Please design the lid that closes the outer corner of a robot arm's shoulder, a hollow elbow of Ø92 tube. It is taken off to reach a motor drive, carries no load, and must survive knocks in a studio. The shoulder is black. Volume: 400 a year.

Take the joint plane as zero, and heights from the joint axis that crosses it squarely. The casting's opening is about 90 wide and runs from about 45 above the axis to 48 below. Its lower edge falls away outward at 10°, with a 12 mm radius in the corner. The elbow's outer skin lies 28 out from the plane, and the lid continues it.

The casting has four M2.5 threads, 7.5 deep: 26 to each side at height 29, and 38 to each side at 23 below.

The drive, Ø63, stands 15 past the plane with its screw heads, and the tie round its wires reaches 20. Screw heads must not stand out.

A double-curved shell with no load is a moulding. I choose PC-ABS for its toughness, coloured black through, so a scratch doesn't show bare material and no paint is needed.

The wall is 2.5 mm and follows the outside, including five flutes 1.3 mm deep that run over the corner and fade out before the edge. An even wall avoids sink marks. It leaves 25.5 mm inside, and about 24 mm under the flutes, against the 20 mm that the wires' tie reaches.

The screws pull along the mould's opening direction. Each head lies at the bottom of a well, on a 2.5 mm floor close to the joint plane, so an M2.5 × 8 screw gets 5.5 mm into the casting and the long boss isn't squeezed. The wells start at Ø4.9 for a Ø4.5 head and widen outward by about 1° a side; the bosses round them have similar draft. The lower edge takes the casting's 10° slope and 12 mm corner.

CAD program (CadQuery, mm):

```python
"""Shoulder cap. The moulded outer side of a limb, here the shoulder's elbow.
x runs outward, with the joint plane at x = 18; z is the height above the joint axis."""

import math
import cadquery as cq

J2_SEAM = 59
CLEARANCE = {2: 2.4, 2.5: 2.9, 3: 3.4, 4: 4.5, 5: 5.5, 6: 6.6}
CAP_HEAD = {2: 3.8, 2.5: 4.5, 3: 5.5, 4: 7, 5: 8.5, 6: 10, 6.35: 9.5}  # ISO 4762; 6.35: ASME B18.3
COVER_WALL = 2.5
FLUTE_DEPTH = 1.3
SHOULDER = dict(
    rows=[(-46, -94.5, 46, -94.5, 46, 2), (-46, -86, 46, -84, 46, 2), (-46, -62, 46, -38, 46, 2.3), (-46, -46, 46, 46, 46, 2.8),
          (-56, -46, -38, 46, 46, 2.3), (-J2_SEAM, -46, -J2_SEAM, 46, 46, 2)],
    split=18, foot=-48, screws=[(26, 29), (38, -23)], m=2.5, flutes=(-26, -13, 0, 13, 26), flute_w=13)
FOOT_RADIUS, FOOT_SLOPE = 12, 10  # corner and draft of a cap's lower edge
COVER_FLOOR = 2.5


def stations(limb, wall=0.0):
    """Sections along a curve that rounds the rows' corners: inner point, outer point, half width, fullness. With wall: of the room inside."""
    rows, out = limb["rows"], []
    middles = [rows[0], *([(p + q) / 2 for p, q in zip(a, b)] for a, b in zip(rows[1:-2], rows[2:-1])), rows[-1]]
    for start, corner, end in zip(middles, rows[1:], middles[1:]):
        steps = 6 if math.dist(start[2:4], end[2:4]) > 35 else 3
        for t in [k / steps for k in range(steps + (end is rows[-1]))]:
            xi, zi, xo, zo, half, n = [(1 - t) ** 2 * a + 2 * t * (1 - t) * b + t * t * c for a, b, c in zip(start, corner, end)]
            dxi, dzi, dxo, dzo = [(1 - t) * (b - a) + t * (c - b) for a, b, c in zip(start[:4], corner, end)]
            inner = cq.Vector(xi, 0, zi) + cq.Vector(dzi, 0, -dxi).normalized() * wall
            outer = cq.Vector(xo, 0, zo) - cq.Vector(dzo, 0, -dxo).normalized() * wall
            out.append((inner, outer, half - wall, n))
    return out


def flute_depth(limb, angle, point):
    """The flutes run along the cover and fade out before its edge."""
    ease = lambda v: math.sin(math.pi / 2 * min(max(v, 0), 1)) ** 2
    fade = ease((point.x - limb["split"] - 4) / 10) * ease((point.z - limb["foot"] - 12) / 35)
    return FLUTE_DEPTH * fade * sum(ease(1 - 2 * abs(angle - a) / limb["flute_w"]) for a in limb["flutes"])


def section(limb, inner, outer, half, n):
    """The outline across a limb: a full outer half and an elliptic inner one."""
    centre, across, edges = (inner + outer) * 0.5, (outer - inner) * 0.5, []
    for side, power, count in ((1, n, 52), (-1, 2, 10)):
        points = []
        for angle in [180 * k / count - 90 for k in range(count + 1)]:
            c, s = math.cos(math.radians(angle)), math.sin(math.radians(angle))
            ray = (across * c + cq.Vector(0, half * s, 0)) * (side / (abs(c) ** power + abs(s) ** power) ** (1 / power))
            depth = flute_depth(limb, angle, centre + ray) if side > 0 else 0
            points.append(centre + ray - ray.normalized() * depth)
        way = across * (side * math.pi / count)
        edges.append(cq.Edge.makeSpline(points, tangents=[way, way * -1], parameters=list(range(count + 1)), scale=False))
    return cq.Wire.assembleEdges(edges)


def lofted(limb, wall=0.0):
    """A limb's skin; with wall, the room inside it."""
    return cq.Workplane(obj=cq.Solid.makeLoft([section(limb, *row) for row in stations(limb, wall)]))


def cover_side(limb):
    """All that lies beyond the split between casting and cover."""
    x, foot, far = limb["split"], limb["foot"], 700
    return (
        cq.Workplane("XZ")
        .polyline([(x, foot), (x + far, foot - far * math.tan(math.radians(FOOT_SLOPE))), (x + far, far), (x, far)])
        .close()
        .extrude(100, both=True)
        .edges(cq.selectors.NearestToPointSelector((x, 0, foot)))
        .fillet(FOOT_RADIUS)
    )


def cover_screws(limb):
    return [(side * y, z) for y, z in limb["screws"] for side in (1, -1)]


def revolved(limb, profile):
    """A turned shape about an axis along x, from points (distance from the split, radius)."""
    return (
        cq.Workplane("XZ", origin=(limb["split"], 0, 0))
        .polyline(profile)
        .close()
        .revolve(360, (0, 0, 0), (1, 0, 0))
    )


def cover_well(limb):
    """The drafted hole in which a cover's screw lies."""
    hole_r, well = CLEARANCE[limb["m"]] / 2, CAP_HEAD[limb["m"]] / 2 + 0.2
    return revolved(limb, [(-1, 0), (-1, hole_r), (COVER_FLOOR, hole_r), (COVER_FLOOR, well), (35, well + 0.65), (35, 0)])


def cover_room(limb):
    """The hollow of a cover, less the drafted bosses round its screws."""
    boss_r = CAP_HEAD[limb["m"]] / 2 + 1.5
    boss = revolved(limb, [(-1, 0), (-1, boss_r), (35, boss_r + 0.7), (35, 0)])
    room = lofted(limb, COVER_WALL)
    for y, z in cover_screws(limb):
        room = room.cut(boss.translate((0, y, z)))
    return room


limb = SHOULDER

cover = lofted(limb).intersect(cover_side(limb)).cut(cover_room(limb))
well = cover_well(limb)
for y, z in cover_screws(limb):
    cover = cover.cut(well.translate((0, y, z)))

result = cover
```
